Design the roof sheet over a container's switch room. Positions are from the middle of the roof, along and across the container.

- It rests on two side rails, 50 mm wide, whose outer faces are 1,045 mm to each side.
- Beams 50 mm wide run across below it, at 375 and 1,125 mm along to each end. The neighbouring roof sheets begin at the middle of the outer beams.
- Four proximity switches, thread M18 x 1, 90 g each, are screwed in from inside at 1,064 mm along and 840 mm across. Their faces look up, and a welded cap 50 mm wide covers each from above.
- A tube that carries hinged lids is fixed on it above each outer beam.
- A 100 kg person may put all their weight on one foot, 120 mm across.
- Switchgear lies below: no rain may enter.
- One per container, 40 a year.

The roof measures 2,250 x 2,074 mm. A single sheet would be 74 mm too wide for stock, which ends at 2,000 mm, so it is laser cut from 3 mm mild steel in two pieces, 1,499 x 2,074 and 749 x 2,074 mm. Switchgear stands underneath, so their seam lies over the middle of one inner beam, 375 mm from the roof's middle, and is butt-welded tight from side to side. A gap of 2 mm between the pieces lets the weld run into the beam, which holds both edges down. The model shows the roof welded: the weld fills the gap, and its cap is 6 mm wide and stands 1 mm above the sheet. The roof ends on the middle of the outer beams, where the next sheets meet it on solid support. At the sides it stops 8 mm short of the rails' outer faces, which leaves a ledge for the weld.

The foot load sets the thickness. Between beams 700 mm is free. For a plate clamped there, the stress under a 120 mm foot is 3 x 981 / (2π x 3²) x 2.67 = 139 MPa, below the yield of 235. A 2 mm sheet would reach 313 MPa.

The only holes are the four for the switches. They are tapped M18 x 1 right in the sheet. Three turns of thread hold a 90 g switch once its lock nut is tight, and the welded caps keep the weather off them.

The model, in CadQuery:

```python
"""Room roof."""

import cadquery as cq

WIDTH = 2100
PROUD = 5  # the corner fittings stand beyond the frame
SKIN_Y = WIDTH / 2 - PROUD
PLATE = 3
BULK_MULLION_X = 1125
BOW_X = 375  # the inner beam under the seam
SEAM_W = 6  # the weld's cap; below it the weld fills the 2 mm gap between the two pieces
SEAM_PROUD = 1
ROOF_IN = 8
SENSOR_D = 18
LID_SENSOR_X = 1064
LID_SENSOR_Y = 840

result = (
    cq.Workplane("XY")
    .rect(2 * BULK_MULLION_X, 2 * (SKIN_Y - ROOF_IN))
    .extrude(PLATE)
    .rarray(2 * LID_SENSOR_X, 2 * LID_SENSOR_Y, 2, 2)
    .circle(SENSOR_D / 2)
    .cutThruAll()
    .union(cq.Workplane("XY").center(BOW_X, 0).box(SEAM_W, 2 * (SKIN_Y - ROOF_IN), PLATE + SEAM_PROUD, centered=(True, True, False)))
)
```
